This part closes the outer side of a turning wheel hub and rests on its outer bearing, which passes up to 3.5 kN of radial load and 770 N of thrust toward the hull. With z outward from the ring gear's outer face, the gear is 216 mm outside with a 194 mm recess 6 deep, and is clamped by twelve M5 screws on a 205 mm circle, the first at 15°. The bearing's outer ring, 78 mm, lies at z 4 to 14, and a fixed carrier 178 mm across reaches z 3. A 140 mm cap with a 72 mm spigot sits at z 16 on six M5 screws on a 120 mm circle, the first at 30°, and the wheel slips over the hub with a bore of 217. Grease must stay in and water out; 800 a year, with no money for a costly mould.

A dish of this size turned from solid would be mostly chips, and 800 a year don't pay for a die. I have it sand-cast in A356 and turned all over, so the draft disappears and the seats run true.

A spigot 5 mm long centres it in the ring gear and carries an O-ring. The flange above is 216 mm like the gear, so the wheel passes over both. Inside, a 182 mm bore clears the carrier by 2 mm all round and by 1 mm at its face.

The bearing is pressed into a bore of 77.97 mm from inside. A 2 mm shoulder above it, bored to 72, takes the thrust and also centres the cap.

The roof is 6 mm thick and grows to 12 under the cap. That lets the cap's M5 holes end blind. They lie outside the cap's O-ring groove, so a through hole would let the grease out.

The part in CadQuery (millimetres):

```python
"""Hub cover. z runs outward, with the ring gear's outer face at z = 110, so the brief's heights are 110 less than those here."""

import cadquery as cq

CLEAR = {3: 3.4, 4: 4.5, 5: 5.5, 6: 6.6, 8: 9, 10: 11, 12: 13.5}  # ISO 273, medium
PITCH = {3: 0.5, 4: 0.7, 5: 0.8, 6: 1, 8: 1.25, 10: 1.5, 12: 1.75}  # ISO 261, coarse
CORE = {3: 2.5, 4: 3.3, 5: 4.2, 6: 5, 8: 6.8, 10: 8.5, 12: 10.2}  # tap drills
SLIP = 0.05  # play of a spigot or a bonded seat
TIGHT = 0.03
NOSE_BEARING = (60, 78, 10)
GROOVE_W = 2.7
GROOVE_DEPTH = 1.6
FACE_RING_D = 88
SHOULDER_BORE = 72
CARRIER_TOP = 113
NOSE_BEARING_Z = CARRIER_TOP + 1
NOSE_TOP = NOSE_BEARING_Z + NOSE_BEARING[2]
SHELL_BORE = 182
DRUM_D, DRUM_RIM, DRUM_TOP = 216, 114, 120
RING_TOP = 110
SPIGOT_D = 194
SPIGOT_L = 5
DRUM_PCD = 205
DRUM_SCREWS = 12
CAP_D = 140
CAP_Z = 126
CAP_PCD = 120
CAP_SCREWS = 6
CAP_TAP = 7.5  # blind, since the screws stand outside the O-ring

SPIGOT_R = (SPIGOT_D - SLIP) / 2
SPIGOT_Z = RING_TOP - SPIGOT_L
SEAT_R = (NOSE_BEARING[1] - TIGHT) / 2

# Turned contours as (radius, z), from the spigot's end outward, with their chamfers worked in
COVER_OUT = [
    (SPIGOT_R - 0.3, SPIGOT_Z),
    (SPIGOT_R, SPIGOT_Z + 0.3),
    (SPIGOT_R, RING_TOP),
    (DRUM_D / 2, RING_TOP),
    (DRUM_D / 2, DRUM_RIM - 0.5),
    (DRUM_D / 2 - 0.5, DRUM_RIM),
    (SPIGOT_D / 2, DRUM_RIM),
    (SHELL_BORE / 2, DRUM_TOP),
    (CAP_D / 2 + 4, DRUM_TOP),
    (CAP_D / 2, CAP_Z),
]
COVER_IN = [
    (SHELL_BORE / 2 + 0.5, SPIGOT_Z),
    (SHELL_BORE / 2, SPIGOT_Z + 0.5),
    (SHELL_BORE / 2, NOSE_BEARING_Z),
    (SEAT_R + 0.5, NOSE_BEARING_Z),
    (SEAT_R, NOSE_BEARING_Z + 0.5),
    (SEAT_R, NOSE_TOP),
    (SHOULDER_BORE / 2, NOSE_TOP),
    (SHOULDER_BORE / 2, CAP_Z - 0.5),
    (SHOULDER_BORE / 2 + 0.5, CAP_Z),
]
COVER_GROOVE_Z = RING_TOP - 1 - GROOVE_W


def band(inner_d, outer_d, z, width):
    """A plain ring, or the tool for a groove."""
    return cq.Workplane("XY", origin=(0, 0, z)).circle(outer_d / 2).circle(inner_d / 2).extrude(width)


cover = (
    cq.Workplane("XZ")
    .polyline(COVER_OUT + COVER_IN[::-1])
    .close()
    .revolve(360, (0, 0, 0), (0, 1, 0))
    .cut(band(SPIGOT_D - 2 * GROOVE_DEPTH, SPIGOT_D, COVER_GROOVE_Z, GROOVE_W))
    .cut(band(FACE_RING_D, FACE_RING_D + 2 * GROOVE_W, CAP_Z - GROOVE_DEPTH, GROOVE_DEPTH))
)

cover = (
    cover.copyWorkplane(cq.Workplane("XY", origin=(0, 0, CAP_Z)))
    .polarArray(DRUM_PCD / 2, 15, 360, DRUM_SCREWS)
    .hole(CLEAR[5])
    .polarArray(CAP_PCD / 2, 30, 360, CAP_SCREWS)
    .hole(5, CAP_TAP)
    .polarArray(CAP_PCD / 2, 30, 360, CAP_SCREWS)
    .hole(CORE[5], CAP_TAP + 3 * PITCH[5])
)

result = cover
```
